- Cushions the right shoulder plate of a worn back support against the wearer's back.
- Datum: the body's centre plane, and the line of the screws that join the two plates.
- The plate is 2.5 mm thick. Its upright part lies 50 to 92 mm from the centre plane.
- Its upper arm starts 48 mm above the line, rises outward at 70° to the horizontal and curves forward through 68° at 105 mm radius.
- Its lower arm starts 42 mm below the line, points outward and 12° down, and curves forward through 62° at 45 mm radius.
- Two screw heads, 2.2 mm high, stand on its front 25 mm below the line, and must stay reachable.
- A slot, 19 by 4.5 mm, lies 11 mm from the lower arm's tip. A strap 10 mm wide, 2.2 mm thick with its tape, runs from the tip along the plate's front and through the slot, and must stay free to slide.
- Hook-and-loop tape glued to the plate holds the pad, which comes off for washing.
- The back runs about 35 mm ahead of the upright part and 20 mm ahead of the arms' ends.
- Strap tension presses it with up to 70 N, all shift, over sweaty clothing.
- 600 a year.

The gap to be filled varies along the plate, so a strip cut from sheet foam would press at the ends and hang clear in the middle. Moulded foam can change thickness as it goes: 34 mm on the upright part, 16 mm at the shoulder end and 18 mm at the lower end.

The pad follows both of the plate's curves as one piece, about 330 mm long and 40 mm wide, and keeps just inside the plate's edges, but for about 1.4 mm halfway up the upper arm's outer edge. Spread over that area, 70 N is only about 0.005 MPa.

The face toward the plate has no crown, so it lies close and can be peeled off to bare the two screws, whose heads simply sink into the foam. The face toward the wearer is rounded across its width. At both ends the foam drops from about 19 mm to 4 mm within the last 10 mm, which leaves a rounded step rather than a sharp one. Two shallow furrows run along this face, and one along each side of the pad. The spacer fabric is laminated on in the mould.

The lower end stops 6 mm short of the middle of the strap's slot, and 1.6 mm short of the slot's nearest edge, so the strap slides free on the plate's bare tip. A pad 8 mm longer would reach 2 mm past that middle, cover the slot and lie on the strap.

The part in CadQuery (millimetres):

```python
"""Back pad R.

x runs outward from the centre plane and y up, with the screws' line at y = 666.5; z runs away from the wearer, from the middle of the plate's thickness on its upright part.
"""

import cadquery as cq
import math

YOKE_T = 2.5
YOKE_ARMS = ((76.5, 714, 70, ((125, -68),)), (93, 625, -12, ((49, -62),)))
BACK_PAD = [(101, 841, 140, 827, 16), (88, 806, 127, 792, 25), (74, 780, 113, 767, 30), (62, 757, 101, 747, 33), (54, 721, 92, 716, 34), (52, 680, 91, 680, 34),
            (50, 638, 91, 642, 34), (56, 596, 96, 618, 31), (81, 562, 109, 599, 27), (116, 546, 128, 586, 22), (144, 538, 146, 577, 18)]  # the last row stops short of the strap's slot
SEAM_DEPTH = 0.25
PAD_SEAM = 0.6


def polar(radius, angle, centre=(0, 0)):
    return (centre[0] + radius * math.cos(math.radians(angle)), centre[1] + radius * math.sin(math.radians(angle)))


def running(lengths):
    """The running total of some lengths, from 0."""
    totals = [0]
    for length in lengths:
        totals.append(totals[-1] + length)
    return totals


def passed(totals, s):
    """How many of the running totals lie at or before s."""
    return sum(t <= s for t in totals)


def follow(turns, s):
    """Where a run of (length, degrees) turns has got to after the length s, and its heading there."""
    a = b = way = 0
    for length, angle in [*turns, (math.inf, 0)]:
        step = min(s, length)
        if angle:
            r, new = length / math.radians(angle), way + math.radians(angle) * step / length
            a, b, way = a + r * (math.sin(new) - math.sin(way)), b + r * (math.cos(way) - math.cos(new)), new
        else:
            a, b = a + step * math.cos(way), b + step * math.sin(way)
        s -= step
        if s <= 0:
            return a, b, way


def on_arm(arm, s, side, h):
    """The point s along a bent arm, side to its left and h above the sheet's middle."""
    x, y, heading, turns = arm
    a, b, way = follow(turns, s)
    return cq.Vector(*polar(side, heading + 90, polar(a - h * math.sin(way), heading, (x, y))), b + h * math.cos(way))


def in_arm(arms, x, y):
    """The arm that a point of the flat blank lies in, with its distance along and across."""
    for arm in arms:
        dx, dy, heading = x - arm[0], y - arm[1], math.radians(arm[2])
        s = dx * math.cos(heading) + dy * math.sin(heading)
        if s > 0:
            return arm, s, dy * math.cos(heading) - dx * math.sin(heading)
    return None, 0, 0


def lifted(arms, x, y, h=0):
    """Where a point of the flat blank lies once the arms are bent."""
    arm, s, side = in_arm(arms, x, y)
    return on_arm(arm, s, side, h) if arm else cq.Vector(x, y, h)


def between(rows, t):
    """A row on the smooth curve through all rows; t counts rows."""
    k = min(int(t), len(rows) - 2)
    t, b, c = t - k, rows[k], rows[k + 1]
    a = rows[k - 1] if k else [2 * p - q for p, q in zip(b, c)]
    d = rows[k + 2] if k + 2 < len(rows) else [2 * q - p for p, q in zip(b, c)]
    return [q + t * (r - p + t * (2 * p - 5 * q + 4 * r - s + t * (3 * (q - r) + s - p))) / 2 for p, q, r, s in zip(a, b, c, d)]


def stitched(points, seams, share):
    """A smooth line through points, with a seam's furrow at those whose numbers have a depth in seams."""
    edges, run = [], []
    for j, p in enumerate(points):
        if j in seams:
            depth, back, ahead = share * seams[j], (points[j - 1] - p).normalized(), (points[j + 1] - p).normalized()
            along, inward = (ahead - back).normalized(), (points[0] + points[-1]) * 0.5 - p
            floor = p + (inward - along * inward.dot(along)).normalized() * depth
            lips = [p + way * (2 * share * PAD_SEAM) for way in (back, ahead)]
            edges += [cq.Edge.makeSpline([*run, lips[0]]), cq.Edge.makeLine(lips[0], floor), cq.Edge.makeLine(floor, lips[1])]
            run = lips[1:]
        else:
            run.append(p)
    return [*edges, cq.Edge.makeSpline(run, parameters=None if seams else list(range(len(run))))]


def cushion(arms, rows, base, shares, nose, full, lean=0.12, seams=((), ())):
    """A pad on a bent sheet. It rises both ways from the height base by those shares of its thickness (0: flat), and rounds off over nose at its ends. Seams run along it through numbered points, 1 to 13 from edge to edge of either face, which lie closer together near the edges."""
    fine = [between(rows, k / 20) for k in range(20 * len(rows) - 19)]
    run = running((math.dist(a[:2], b[:2]) + math.dist(a[2:4], b[2:4])) / 2 for a, b in zip(fine, fine[1:]))
    arc = math.radians(76)
    whole = run[-1] + 2 * nose * (arc - math.sin(arc))
    count, wires = round(whole / 7), []
    for i in range(count + 1):
        d = whole * i / count
        turn = max(arc - min(d, whole - d) / nose, 0)
        s = min(d, whole - d) - nose * (arc - turn) + nose * (math.sin(arc) - math.sin(turn))
        s = s if d < whole / 2 else run[-1] - s
        k = max(min(passed(run, s), len(run) - 1) - 1, 0)
        row = between(rows, (k + (s - run[k]) / (run[k + 1] - run[k])) / 20)
        a, b = cq.Vector(*row[:2]), cq.Vector(*row[2:4])
        middle, way = (a + b) * 0.5, (b - a).normalized()
        half = (b - a).Length / 2 - min(nose, 0.35 * (b - a).Length) * (1 - math.cos(turn))

        def place(u, h):
            p = middle + way * u
            return lifted(arms, p.x, p.y, base + h)

        cap = cq.Plane(place(0, 0), normal=(place(half, 0) - place(-half, 0)).cross(place(0, 1) - place(0, 0)))
        edges = []
        for high, lines in zip((share * row[4] * math.cos(turn) for share in shares), seams):
            rise = [math.sin(math.pi * j / 120) ** (2 / full) if 0 < j < 120 else 0 for j in range(121)]
            arch = [place((half - lean * abs(high) * r) * math.copysign(abs(c := math.cos(math.pi * j / 120)) ** (2 / full), c), high * r) for j, r in enumerate(rise)]
            if i in (0, count):
                arch = [p.projectToPlane(cap) for p in arch]
            steps = running((q - p).Length for p, q in zip(arch, arch[1:]))
            spots = [(passed(steps, t) - 1, t) for t in (steps[-1] * (0.6 * j / 14 + 0.2 * (1 - math.cos(math.pi * j / 14))) for j in range(1, 14))]
            points = [arch[0], *(arch[j] + (arch[j + 1] - arch[j]) * ((t - steps[j]) / (steps[j + 1] - steps[j])) for j, t in spots), arch[-1]]
            edges += stitched(points, lines, math.cos(turn) ** 2)
        wires.append(cq.Wire.assembleEdges(edges))
    return cq.Solid.makeLoft(wires)


def make_back_pad():
    # Pads are foam with their spacer fabric laminated in the mould, drawn as one solid
    pad = cushion(YOKE_ARMS, BACK_PAD, -YOKE_T / 2, (-1, 0), 10, 4.5, 0.08, ({2: SEAM_DEPTH, 5: PAD_SEAM, 9: PAD_SEAM, 12: SEAM_DEPTH}, ()))
    return cq.Workplane(obj=pad)


result = make_back_pad()
```
